Hoses and a cable must get from a pneumatic box at the front of a chemical cabinet to a riser further back, without hanging where drums pass. This part leads them along the left wall. Distances are from that wall and from the front wall's inner face; heights are from the site floor.

Up to two 8 mm hoses, four 4 mm hoses and one 5.6 mm cable leave the box's underside at 1,595 mm, 58 to 98 mm from the wall and 73 to 113 mm back. They continue up a riser, 40 mm square outside and 34 inside. Its foot is at 1,478 mm, centred 20 mm from the wall and 388 mm back. In half the cabinets, three 4.7 mm sensor cables also rise straight past, 20 mm from the wall and 38 mm back.

The door opening starts 67 mm from the wall, and the drum's top is at 1,390 mm. The walls are PP. Expect acid fumes and splashes. Make 80 a year.

A closed channel keeps the hoses together and off the drum's path. Square PP tube, 40 mm with a 3 mm wall, is sawn to 448 mm and welded to the PP wall. It reaches 40 mm from the wall, 27 mm short of the door opening, and its underside is 48 mm above the drum.

The openings are milled in the top:

- The front one is 90 mm long, from 73 to 163 mm back. Hoses coming down from the box can curve into the duct there instead of kinking at an edge.
- The rear one is 34 mm square, the same as the riser's bore, so the hoses meet no step as they turn up.

Both are as wide as the bore, which leaves the side walls whole.

A 20 mm hole passes through top and bottom, 38 mm back. The three sensor cables, a bundle about 10 mm across, go straight up through it.

The part in OpenSCAD (millimetres):

```openscad
// Wall duct. It runs back along z from the front wall's inner face at z = 0;
// its top faces -y, and the left wall is at x = -20.
// Sizes ending in _Y count from the front wall's outer face, SHEET further forward.

$fn = 96;

SHEET = 12;
DUCT = 40;
DUCT_WALL = 3;
DUCT_END_Y = 460;
UPDUCT_Y = 400;
DUCT_IN = DUCT / 2 - DUCT_WALL;
DUCT_ENTRY_Y = 130;
SENSOR_LEAD_Y = 50;
LEAD_HOLE = 20;
eps = 0.01;


module plate(u0, u1, v0, v1, thickness, radius = 0) {
    linear_extrude(thickness)
        offset(r = radius)
            translate([u0 + radius, v0 + radius])
                square([u1 - u0 - 2 * radius, v1 - v0 - 2 * radius]);
}

module duct_section(length) {
    difference() {
        plate(-DUCT / 2, DUCT / 2, -DUCT / 2, DUCT / 2, length);
        translate([0, 0, -eps])
            plate(-DUCT_IN, DUCT_IN, -DUCT_IN, DUCT_IN, length + 2 * eps);
    }
}

difference() {
    duct_section(DUCT_END_Y - SHEET);

    for (opening = [[DUCT_ENTRY_Y, 45], [UPDUCT_Y, DUCT_IN]]) {
        y = opening[0];
        half = opening[1];
        rotate([90, 0, 0])
            plate(-DUCT_IN, DUCT_IN, y - SHEET - half, y - SHEET + half, DUCT / 2 + eps, 3.5);
    }

    // sensor cables
    translate([0, DUCT / 2 + eps, SENSOR_LEAD_Y - SHEET])
        rotate([90, 0, 0])
            cylinder(d = LEAD_HOLE, h = DUCT + 2 * eps);
}
```
